Four of these hang the spray tank from the landing legs. Use the leg's axis as datum. The leg is an 18 mm round tube. The tank presents a brass M4 insert whose flat face is 18 mm from the axis, square to the line toward the tank; the thread's centre is 17 mm to one side of the axis, and the thread is 12 mm deep.

The full tank and its pump weigh about 120 N. In a hard landing at 1 m/s the legs spring only about 6 mm, and the load peaks at about 20 times that weight, so each point takes 600 N, mostly along the leg. The leg must not be drilled here, as it bends on landing. The tank comes off for cleaning, so few loose pieces, please. Liquid chemicals will run over it. Annual need: 600.

One screw can do both jobs. It passes through a split lug into the tank's insert, so tightening it closes the ring on the leg and pulls the lug against the insert. Removing four screws frees the tank.

An M4 tightened to 0.8 N m pulls with roughly 1 kN. The ring hinges at its back, 10.8 mm behind the leg's axis, and the screw sits 17 mm in front of it, so each side presses on the leg with 1 kN × 27.8 / 10.8 = 2.6 kN. With friction of 0.15 on two sides of the leg, that holds about 770 N against the 600 N needed. The margin is only 1.3, so the screw is set with a torque driver.

The clamp is milled from 6061-T6, 10 mm thick, and anodised. An 18.05 mm bore in a 25 mm ring leaves a 3.5 mm wall that can flex shut. The slit is 2.5 mm wide. The lug runs from 7 mm behind the axis to the insert's face at 18 mm, with a 4.5 mm hole; an M4 × 35 screw then engages 10 mm of thread.

The part in OpenSCAD (millimetres):

```openscad
// Tank clamp.

$fn = 96;
eps = 0.01;

CLEAR = 4.5;  // ISO 273 medium hole, M4
MILLED_R = 3.2;  // inside corners
CLAMP_T = 10;
SLIT = 2.5;
LEG_D = 18;
LEG_SEAT_D = LEG_D + 0.05;
TANK_CLAMP_D = 25;
TANK_LUG = [9, 22, -7];  // near, far, back
TANK_SCREW_X = 17;
TANK_OFF = 18;
LUG_R = 1;

near = TANK_LUG[0];
far = TANK_LUG[1];
back = TANK_LUG[2];

module tank_clamp_plan() {
    offset(r = -MILLED_R) offset(delta = MILLED_R) {
        circle(d = TANK_CLAMP_D);
        translate([near, back])
            offset(r = LUG_R) offset(delta = -LUG_R)
                square([far - near, TANK_OFF - back]);
    }
}

difference() {
    linear_extrude(CLAMP_T, center = true)
        difference() {
            tank_clamp_plan();
            circle(d = LEG_SEAT_D);
            translate([0, -SLIT / 2])
                square([2 * far, SLIT]);
        }

    // clamp screw
    translate([TANK_SCREW_X, back - eps, 0])
        rotate([-90, 0, 0])
            cylinder(d = CLEAR, h = TANK_OFF - back + 2 * eps);
}
```
